We need the finger side of a pipette's grip, with a hook by which it hangs on the index finger, for either hand. The thumb can press down with 60 N, and the hook carries that, up to 30 mm in front of the plunger axis.

From that axis and the grip's lower edge:
- The rear shell, 24 mm wide, meets it 2.5 mm behind the axis up to 79 mm. The seam then curves forward to 14 mm in front at 99.3 mm. From 24 to 68 mm, a tongue of the rear shell reaches 1 mm forward past the seam on each flank, 10.5 to 11.2 mm to the side.
- The frame has a groove from 1.3 to 3.0 mm, 17.2 mm in diameter at its floor and 19.2 mm at the flanges beside it, and barbs at 20 and 72 mm, 9.2 mm to each side, catching 6.3 mm behind the axis.
- A clear window has a 30 × 10 mm flange, 1 mm thick, centred at 54.8 mm. The frame's flat behind it is 8.55 mm out. Three panes, 7 mm wide, stand 1 mm forward of the flange, at 43.3 to 48.6, 52.0 to 56.1 and 59.5 to 63.6 mm.
- A loose stop pin ends 9 mm out, 2.9 mm to one side, at 94.95 mm. It mustn't escape.
- A small screwdriver goes in at 15.4 mm.

Yearly need: 5,000. Ethanol, and steam at 121 °C.

Grip and hook are one PPSU moulding, so no joint lies between the hook and the grip's front. PPSU withstands the ethanol and steam, and the strain of nearly 4% as the snap tabs pass the barbs.

The hook grows out of the grip's front and curves down at its tip, which keeps the finger from sliding off. It is symmetrical, for either hand. A hollow runs into it from inside, as a solid root would sink while cooling. The root is the place to test first under 60 N.

Without ribs, that root is too weak. About 15 mm in front of the axis it is an open channel, some 19 mm wide and only 3.8 mm deep from the seam's front end square to the finger side, with walls of 1.3 to 1.5 mm. 60 N at 30 mm bends it with 60 × 15 = 900 N mm. At its free edges the section modulus of the bare channel is about 10 mm³, which gives 90 MPa, more than even PPSU bears. So five ribs, 1 mm thick and 2.9 mm from centre to centre, rise from its floor to the seam. They start 9.5 mm in front of the axis and run to the end of the hook's hollow, so that the mould's core can still be drawn out backward. They bring the section modulus to about 20 mm³ and the stress to 45 MPa. That is still too much for PP, which yields at about 33 MPa, but not for PPSU, which yields at about 70 MPa.

The window's flange sits against a face 9.7 mm from the axis. With the frame at 8.55 mm, the 1 mm flange is trapped with at most 0.15 mm to spare. The front is scooped there, which brings the wall down to the panes.

Four tabs catch the frame's barbs, and a rib in the groove sets the height. Another rib ends 0.2 mm in front of the stop pin and keeps it in its hole. The screwdriver's port is 4 mm across.

The part in build123d (millimetres):

```python
"""Front shell, moulded in PPSU, as PP would yield at the hook's root."""

from functools import cache
from math import radians, tan
from build123d import *

WALL, DRAFT, PLAY = 1.5, 0.6, 0.1  # moulded wall, draft in degrees, clearance a side
LEAN = tan(radians(DRAFT))
LEAD = 0.8
TURNS = 18
RISE = TURNS * LEAD
OVERRUN = 0.5
GRIP_HALF = 12
SEAM_X, SEAM_GAP = -2.5, 0.15
LAP_L, LAP_T, LAP_H = 1, 0.7, (24, 68)  # the rear shell's tongues, which reach forward past the seam
SEAM = [(SEAM_X, 79), (-1.7, 86), (0.7, 91), (4.6, 94.5), (9.5, 97.5), (14, 99.3)]
FRONT = [*(((-3.2, h), (11.5 + min(h, 60) / 120, h), GRIP_HALF, 3) for h in range(-2, 80, 9)),
         ((-2.6, 85.5), (12.2, 85), 12, 3), ((0, 91.3), (12.6, 90), 11.9, 3), ((4.2, 95.2), (13.5, 93.2), 11.6, 3.2),
         ((9.2, 97.9), (15.3, 95.4), 10.7, 3.6), ((15, 99), (17.8, 96.6), 9.2, 3.8), ((21.3, 99.1), (21.5, 97.1), 8.2, 3.6),
         ((27.3, 97.8), (26.6, 96.2), 7.4, 3.5), ((31.6, 94.6), (30.4, 93.6), 6.6, 3.2), ((34, 91.2), (33, 90.6), 5.4, 2),
         ((35.1, 89.2), (34.7, 88.9), 3, 0.5)]
HOOK_CORE = (25, 12, 98.6, 100.1)  # reach, width and heights of the hook's hollow
HOOK_RIBS = (5, 1, 9.5, 93)  # number, thickness, start and foot of the ribs that stiffen the hook's root
SCOOP = [(12.6, 39), (11.1, 42.5), (10.8, 46), (10.8, 56), (11.1, 68), (12.4, 78)]  # hollow round the window
WINDOW_H = 54.8
WINDOW_L = 30
WINDOW_W = 10
WINDOW_SEAT = 9.7
PANE_W = 7
FLOOR_H = 1.4  # rib between the frame's flanges
TAB_Y, TAB_T, TAB_W, TAB_L, CATCH_L = 8.8, 1, 6, 5, 3.8  # snap tabs
BARB_L = 1.6
BARB_W = 2.4
FRONT_TABS = (20, 72)
TUBE_R = 8.6
BAY_H = 43.3
SHANK_L = 30.5
NUT_NOSE_L = 4.7
SCREW_H = BAY_H + NUT_NOSE_L + OVERRUN * LEAD
DOWEL_D = 2.5
DOWEL_L = 18
DOWEL_Y = 2.9
DOWEL_H = SCREW_H + SHANK_L + RISE + OVERRUN * LEAD + DOWEL_D / 2
CAL_H = 5.9
CAL_L = 10.3
CROWN_SLOT_L = 1.6
PORT_H = CAL_H + CAL_L - CROWN_SLOT_L / 2
PORT_D = 4
RING_H = BAY_H
RING_PITCH = 7.5
GEAR_TOP = 1.2
DRUM_TOP = 5.3
EJECT_X = -16.5
POST_D = 5.6


def block(x, y, z):
    """A box between the given pairs of coordinates."""
    return Solid.make_box(*(abs(b - a) for a, b in (x, y, z)), Plane((min(x), min(y), min(z))))


def arch(centre, reach, half, full=0.0, lean=0.0):
    """Half an oval from +Y to -Y that reaches out from centre; full 0 is an ellipse, 1 nearly square."""
    near, wide = 0.63 + 0.37 * full, 0.52 + 0.58 * full
    side = [(0, half), (near, half - lean * near * Vector(reach).length), (1.6 - near / 2, wide * half)]
    return Edge.make_bezier(*(Vector(centre) + Vector(reach) * k + Vector(0, y, 0) for k, y in side + [(k, -y) for k, y in side[::-1]]))


@cache
def front_body(inset=0.0):
    """The grip's front flowing into the hook; with inset, the room in it up to the hook's root."""
    wires = []
    for (x, h), finger, half, behind in FRONT[:-5] if inset else FRONT:
        centre = Vector(x, 0, h - (inset if h < 0 else 0))
        reach = Vector(finger[0] - x, 0, finger[1] - h)
        wires.append(Wire([arch(centre, reach - reach.normalized() * inset, half - inset, 0.4),
                           arch(centre, reach.normalized() * (inset - behind), half - inset, 0.9)]))
    return Solid.make_loft(wires)


def behind_seam(shift=0.0):
    """All that lies on the rear shell's side of the seam."""
    with BuildPart() as part:
        with BuildSketch(Plane.XZ.shift_origin((shift, 0, -shift))):
            with BuildLine():
                Spline(*SEAM, tangents=((0, 1), (1, 0.35)))
                Polyline(SEAM[-1], (SEAM[-1][0], 130), (-60, 130), (-60, -30), (SEAM_X, -30), SEAM[0])
            make_face()
        extrude(amount=40, both=True)
    return part.part


def tabs(heights, way):
    """Snap tabs that cross the seam, each with a window for a barb of the frame."""
    catch = way * (CATCH_L + PLAY / 2)
    with BuildPart() as part:
        with BuildSketch(Plane.XZ.offset(TAB_Y), Plane.XZ.offset(-TAB_Y - TAB_T)), Locations(*((SEAM_X, h) for h in heights)):
            with Locations((way * (TAB_L - 1) / 2, 0)):
                Rectangle(TAB_L + 1, TAB_W)
            with Locations((catch - way * (BARB_L + 0.4) / 2, 0)):
                Rectangle(BARB_L + 0.4, BARB_W + 0.4, mode=Mode.SUBTRACT)
        extrude(amount=TAB_T)
    return part.part


def tab_pads(heights, way):
    """The pads inside a shell that its tabs spring from."""
    with BuildPart() as part:
        with BuildSketch(Plane.YZ.offset(SEAM_X + way)), Locations(*((side * (TAB_Y + 2), h) for h in heights for side in (-1, 1))):
            Rectangle(4.1, TAB_W + 0.4)
        extrude(amount=-way * 26, taper=-DRAFT)
    return part.part


def laps(gap=0.0):
    """The rear shell's tongues; with gap, their rebates in the front shell."""
    inner, (low, high) = GRIP_HALF - WALL, LAP_H
    return [block((SEAM_X - 2 * SEAM_GAP, SEAM_X + LAP_L + 2 * gap), (side * (inner - 4 * gap), side * (inner + LAP_T + gap)), (low - 4 * gap, high + 4 * gap))
            for side in (-1, 1)]


def panes(grow=0.0):
    """The openings for the window's three panes."""
    with BuildSketch() as sketch:
        for k, low in enumerate((0, GEAR_TOP, GEAR_TOP)):
            with Locations((0, RING_H + k * RING_PITCH + (low + DRUM_TOP) / 2 - WINDOW_H)):
                RectangleRounded(PANE_W + grow, DRUM_TOP - low + grow, 0.8 + grow / 2)
    return sketch.sketch


def floor_rib(way):
    """The rib of one shell that lies between the frame's flanges."""
    with BuildPart() as part:
        with BuildSketch(Plane.XZ):
            Polygon((SEAM_X + way * 2, FLOOR_H + 0.1), (SEAM_X - way * 25, FLOOR_H - 0.2), (SEAM_X - way * 25, FLOOR_H + WALL + 0.2),
                    (SEAM_X + way * 2, FLOOR_H + WALL - 0.1), align=None)
        extrude(amount=GRIP_HALF + 1, both=True)
        with BuildSketch():
            Circle(TUBE_R + PLAY)
            with Locations((-5 if way < 0 else EJECT_X / 2, 0)):
                Rectangle(10, 2 * (TUBE_R + PLAY)) if way < 0 else SlotCenterToCenter(-EJECT_X, POST_D + 0.6)
        extrude(amount=5, mode=Mode.SUBTRACT)
    return part.part


@cache
def make_front_shell():
    with BuildPart() as room:
        add(front_body(WALL))
        add([floor_rib(-1), tab_pads(FRONT_TABS, -1)], mode=Mode.SUBTRACT)
        with Locations((DOWEL_L / 2 + 2 * PLAY + 4, DOWEL_Y, DOWEL_H)):  # a rib keeps the stop pin in its hole
            Box(8, WALL, DOWEL_D, mode=Mode.SUBTRACT)
        with BuildSketch(Plane.YZ.offset(WINDOW_SEAT)), Locations((0, WINDOW_H)):
            SlotOverall(WINDOW_L + 6, WINDOW_W + 2, rotation=90)
        extrude(amount=2, mode=Mode.SUBTRACT)
        with BuildSketch(Plane.YZ.offset(WINDOW_SEAT)), Locations((0, WINDOW_H)):
            SlotOverall(WINDOW_L + 2 * PLAY, WINDOW_W + 2 * PLAY, rotation=90)
        extrude(amount=-3)
        with BuildSketch(Plane.YZ.offset(WINDOW_SEAT)):
            add(Pos(0, WINDOW_H) * panes())
            with Locations((0, PORT_H)):
                Circle(PORT_D / 2)
        extrude(amount=4)
        reach, width, low, high = HOOK_CORE
        with BuildSketch(Plane.YZ.offset(10)), Locations((0, (low + high) / 2)):
            Rectangle(width, high - low + 0.2)
        extrude(amount=reach - 10, taper=DRAFT)
        # Ribs from the root to the hollow's end, so that the core draws out; one is in line with the stop pin's rib
        count, thick, start, foot = HOOK_RIBS
        with BuildSketch(Plane.YZ.offset(start)), Locations((0, (foot + high + 1) / 2)), GridLocations(DOWEL_Y, 0, count, 1):
            Rectangle(thick, high + 1 - foot)
        extrude(amount=reach + 1 - start, taper=-DRAFT, mode=Mode.SUBTRACT)
    with BuildPart() as part:
        add(front_body())
        split(bisect_by=Plane.XY)
        add(behind_seam(SEAM_GAP), mode=Mode.SUBTRACT)
        add(room.part, mode=Mode.SUBTRACT)
        with BuildSketch(Plane.XZ) as scoop:
            with BuildLine():
                Spline(*SCOOP)
                Polyline(SCOOP[-1], (15, SCOOP[-1][1]), (15, SCOOP[0][1]), SCOOP[0])
            make_face()
        for side in (-1, 1):
            extrude(scoop.sketch, amount=GRIP_HALF, dir=(-2 * LEAN, side, 0), mode=Mode.SUBTRACT)
        add(laps(PLAY / 2), mode=Mode.SUBTRACT)
        add(tabs(FRONT_TABS, -1))
    return part.part


result = make_front_shell()
```
